A wall printer measures its distance to the wall with an ultrasonic sensor, and this part holds it square to the front of a sheet-metal head box. The sensor has an M18 × 1 thread 12 mm long in front of a 20 mm shoulder, and farther back a collar 23 mm across. The datum is the sensor's axis, in the plane of the shoulder. The box's wall has M3 clearance holes 14 mm left and 16 mm right of the axis, 5 mm forward. One of the two blocks in each printer also holds a 12 mm round laser, to be turned level and then fixed. The other stands inside the box, with 31.5 mm of height and 40.8 mm to the right of the axis. Loads are slight; 300 are needed a year.

One shape serves both places, so 300 alike can be sawn from 6061 flat bar, then drilled and tapped. The block is 58 wide, 30 high and 10 thick, which fits the tighter place inside the box.

The sensor screws into an M18 × 1 thread until its shoulder meets the rear face, and its front then stands 2 mm proud. Its axis is 12 mm above the base, so the 23 mm collar passes the box's wall by 0.5 mm.

The laser's bore is 12.1 mm, 29 mm to the right, with 14 mm of metal between the two holes. It can be turned until its cross is level, and an M4 set screw from above holds it. The 12 mm of height over the laser gives that screw its thread.

Two M3 threads, 9 mm deep, come up from the base on either side of the sensor.

The part in build123d (millimetres):

```python
"""Probe block, from the lower left corner of its rear face: x to the right, y forward, z up.

The sensor's axis is at x = 18, z = 12, and its shoulder lies in the plane y = 0.
"""

from build123d import *

PROBE_BLOCK = (58, 30, 10)
PROBE_U = 18
PROBE_V = 12
LASER_U = 47
LASER_V = 12
PROBE_THREAD = 18
LASER_D = 12
PROBE_BLOCK_SCREWS = (4, 34)
PROBE_BLOCK_TAP = 9
CUT = Mode.SUBTRACT


def across(axis, at):
    """The sketch plane square to an axis; it is drawn in (y, z), (x, z) or (x, y)."""
    return {"x": Plane.YZ.offset(at), "y": Plane.XZ.offset(-at), "z": Plane.XY.offset(at)}[axis]


def block(x, y, z, mode=Mode.ADD):
    with Locations((sum(x) / 2, sum(y) / 2, sum(z) / 2)):
        Box(abs(x[1] - x[0]), abs(y[1] - y[0]), abs(z[1] - z[0]), mode=mode)


def rods(axis, spots, d, ends, mode=Mode.ADD):
    with Locations(across(axis, sum(ends) / 2)), Locations(*spots):
        Cylinder(d / 2, abs(ends[1] - ends[0]), mode=mode)


def holes(axis, spots, d, ends):
    rods(axis, spots, d, ends, CUT)


w, h, t = PROBE_BLOCK
with BuildPart() as body:
    block((0, w), (0, t), (0, h))
    holes("y", [(PROBE_U, PROBE_V)], PROBE_THREAD, (0, t))  # M18 x 1
    holes("y", [(LASER_U, LASER_V)], LASER_D + 0.1, (0, t))
    holes("z", [(LASER_U, t / 2)], 4, (LASER_V, h))  # M4
    holes("z", [(u, t / 2) for u in PROBE_BLOCK_SCREWS], 3, (0, PROBE_BLOCK_TAP))  # M3

result = body.part
```
